The video processor in a small aircraft's vented hull turns 1 W into heat and has nowhere to put it. Carry that heat outside. The goal is a rise under 50 K over the room; assume 11 W/m²K on all surfaces, and that the processor's own board adds 5 cm².

Datum: the centre of the processor's top face, which is 9 x 9 mm and level. Two slots through the floor of the hull lie 17.2 mm to each side and 11.9 mm behind. Each is 1.4 mm wide and 8.2 mm long, and the hull's underside there is 15 mm below the datum. Open air begins below it.

Another circuit board starts 16.5 mm behind the datum at the same height. The roof is low: about 0.9 mm of headroom at 12 mm to the side and 5.5 mm ahead. Over the slots it falls further: at 17.2 mm to the side and 15.9 mm behind, it is 2.3 mm below the datum.

It goes in from above, after the processor's board, and thermal tape holds it on the processor. The roof follows, with the other circuit board in it. Every gram costs flight time. 50,000 a year.

At 11 W/m²K, 1 W and 50 K need 1 / (11 × 50) = 18 cm², of which the board gives 5. Sheet metal is the lightest way to get the rest and reach the slots. I take 0.5 mm aluminium 1050-H14: it conducts well, bends without cracking and fits under the low roof. A progressive die suits 50,000 a year, and black anodising helps it radiate.

A plate 24 mm wide covers the processor. Behind it an 8 mm strip runs across and becomes a fin on each side. Each fin bends down 45 degrees, then to vertical, with 1 mm inside radii. It passes its slot and ends 3.7 mm below the hull.

Both faces together give about 17 cm². With the board that is 22 cm², so the rise is 1 / (11 × 0.0022) = 41 K over the air around them. Only 1.2 cm² lies below the hull, so about 95% of the heat goes into the air inside: the spreader alone does not carry it outside as asked. The goal leaves 9 K for the warming of that air and for the drops through the tape and along the fins. On the ground that is too little. The hull has about 150 cm², so with 11 W/m²K on each face of its wall the air inside warms by 1 / (5.5 × 0.015) = 12 K. That makes 53 K before the drops, so the part misses the goal if the processor runs on there.

The flight controller must therefore rest the processor after two minutes on the ground, until it has cooled. Spreader and board weigh 2.9 g and take up about 2.6 J/K, so by then they are 41 × (1 - exp(-120 / (41 × 2.6))) = 28 K over the air around them. With 12 K for that air this makes 40 K, and leaves 10 K for the drops. The rise is still to be tested in the assembled aircraft, on the ground and in flight. The mass is 1.2 g.

The strip stops 0.6 mm short of the next circuit board. Rounded fin tips find the slots, and a 2 mm hole takes the die's pilot.

The model, in build123d:

```python
"""Heat spreader. z = 0 is the face that lies on the image processor. The brief's datum is at (0, -10.5, 0), and +y points to the rear."""

import math
from build123d import *

DRAFT = 1
WAIST_VENT_X = 17.2
BOARD_THICK = 0.8
VIDEO_Z = 39.9
SOC_H = 1
SPREADER_Z, SPREADER_X, SPREADER_Y, SPREADER_THICK, SPREADER_CORNER = VIDEO_Z + BOARD_THICK + SOC_H, 12, (-16, 5.4), 0.5, 1.5
FIN_Y, FIN_KNEE, FIN_X, FIN_TIP_Z, FIN_SLOPE, BEND_R, SPREADER_PILOT = -2.6, 13.1, WAIST_VENT_X - SPREADER_THICK / 2, 23, 45, 1, 2
FIN_FALL = (FIN_X - FIN_KNEE) * math.tan(math.radians(FIN_SLOPE))


def slab(x0, x1, y0, y1, z0, z1, taper=DRAFT):
    """A rib or pocket, to size at z0, that narrows toward z1."""
    lean = abs(z1 - z0) * math.tan(math.radians(taper))
    (x0, x1), (y0, y1) = sorted((x0, x1)), sorted((y0, y1))
    ends = [Wire.make_polygon([(x0 + g, y0 + g, z), (x1 - g, y0 + g, z), (x1 - g, y1 - g, z), (x0 + g, y1 - g, z)]) for g, z in ((0, z0), (lean, z1))]
    return Solid.make_loft(ends, ruled=True) if taper else Solid.extrude(Face(ends[0]), (0, 0, z1 - z0))


t, tip = SPREADER_THICK, FIN_TIP_Z - SPREADER_Z
knee, elbow = (t * math.tan(math.radians(angle / 2)) for angle in (FIN_SLOPE, 90 - FIN_SLOPE))
inner, outer = [(FIN_KNEE, 0), (FIN_X, -FIN_FALL)], [(FIN_X + t, elbow - FIN_FALL), (FIN_KNEE + knee, t)]
with BuildPart() as spreader:
    with BuildSketch(Plane.XZ.offset(-SPREADER_Y[1])) as side:
        Polygon((0, 0), *inner, (FIN_X, tip), (FIN_X + t, tip), *outer, (0, t), align=None)
        for corners, radius in ((inner, BEND_R), (outer, BEND_R + t)):
            fillet([side.vertices().sort_by_distance((*corner, 0))[0] for corner in corners], radius)
    extrude(amount=SPREADER_Y[1] - FIN_Y)
    fillet(spreader.edges().filter_by(Axis.X).group_by(Axis.Z)[0], SPREADER_CORNER)
    mirror(about=Plane.YZ)
    add(slab(-SPREADER_X, SPREADER_X, SPREADER_Y[0], FIN_Y, 0, t, 0))
    for y, radius in ((SPREADER_Y[0], SPREADER_CORNER), (FIN_Y, t)):
        fillet([spreader.edges().filter_by(Axis.Z).sort_by_distance((side * SPREADER_X, y, t / 2))[0] for side in (-1, 1)], radius)
    Hole(SPREADER_PILOT / 2)  # for the die's pilot

result = spreader.part
```
